In our desktop stapler a steel disc under the paper can be raised and turned by a finger pushing from below. You're designing the piece that the finger pushes.

Heights are from the top of the deck that the disc rests on:
- The deck is 1.21 mm thick, with a 4.7 mm hole.
- The disc is 2.28 mm thick, with a 3.1 mm hole, countersunk at the top to 4.4 mm over 0.7 mm of depth. It must be fixed to your piece for good, with nothing above its face.
- The desk is at −9.5 mm, and your piece must not touch it. The finger comes through a 14 mm opening.
- A coil spring, 6.6 mm inside and 7.6 mm outside, pushes down on your piece from the deck's underside with 3 to 4 N.

The disc must rise 1.4 mm and no further. The stapling force goes from disc to deck and bypasses this piece. We build 300,000 a year.

One turned-looking pin can do all of this: button, spring seat, lift stop, guide and rivet. Its diameters shrink steadily from one end to the other, so it can be cold headed from C10C without waste, and that steel is soft enough to rivet. It is nickel plated.

The button is 9 mm across, which covers the 7.6 mm spring, and 1.2 mm thick. Its face stays 1 mm above the desk.

Above it a 5.8 mm collar centres the spring. The collar's shoulder lies 1.4 mm below the deck's underside, so it meets the deck exactly when the disc has risen far enough.

A 4.5 mm shank guides the piece in the 4.7 mm hole and ends level with the deck's top, where the disc sits on its shoulder. The 3 mm end passes through the disc and is spread into the countersink, flush with the face. The program draws it riveted; the pin is headed with a plain 3 mm end about 2.7 mm long, of which some 0.4 mm goes to fill the countersink and the play in the disc's hole.

CAD program (FreeCAD, mm):

```python
"""Anvil stud, drawn as riveted. Heights are from the desk, 9.5 mm below the deck's top."""

import FreeCAD as App
import Part
from FreeCAD import Vector

BASE_T = 1.21
ANVIL_T = 2.28
DECK_Z = 9.5
TENON_HEAD_D, PUNCH_MARK = 4.4, 0.4
TENON_D = 3
STUD_D = 4.5
COLLAR_D = 5.8
ANVIL_LIFT = 1.4
BUTTON_D, BUTTON_Z, BUTTON_H = 9, 1, 1.2

SINK = (TENON_HEAD_D - TENON_D) / 2
COLLAR_Z = DECK_Z - BASE_T - ANVIL_LIFT
STUD_BODY = [
    (0, BUTTON_Z),
    (BUTTON_D / 2 - BUTTON_H / 3, BUTTON_Z),
    (BUTTON_D / 2, BUTTON_Z + BUTTON_H / 3),
    (BUTTON_D / 2, BUTTON_Z + BUTTON_H),
    (COLLAR_D / 2, BUTTON_Z + BUTTON_H),
    (COLLAR_D / 2, COLLAR_Z),
    (STUD_D / 2, COLLAR_Z),
    (STUD_D / 2, DECK_Z),
    (TENON_D / 2, DECK_Z),
]

top = DECK_Z + ANVIL_T

profile = [
    *STUD_BODY,
    (TENON_D / 2, top - SINK),
    (TENON_HEAD_D / 2, top),
    (1.5 * PUNCH_MARK, top),
    (0, top - PUNCH_MARK),
]
points = [Vector(r, 0, z) for r, z in profile]
face = Part.Face(Part.makePolygon(points + points[:1]))

result = face.revolve(Vector(0, 0, 0), Vector(0, 0, 1), 360)
Part.show(result)
```
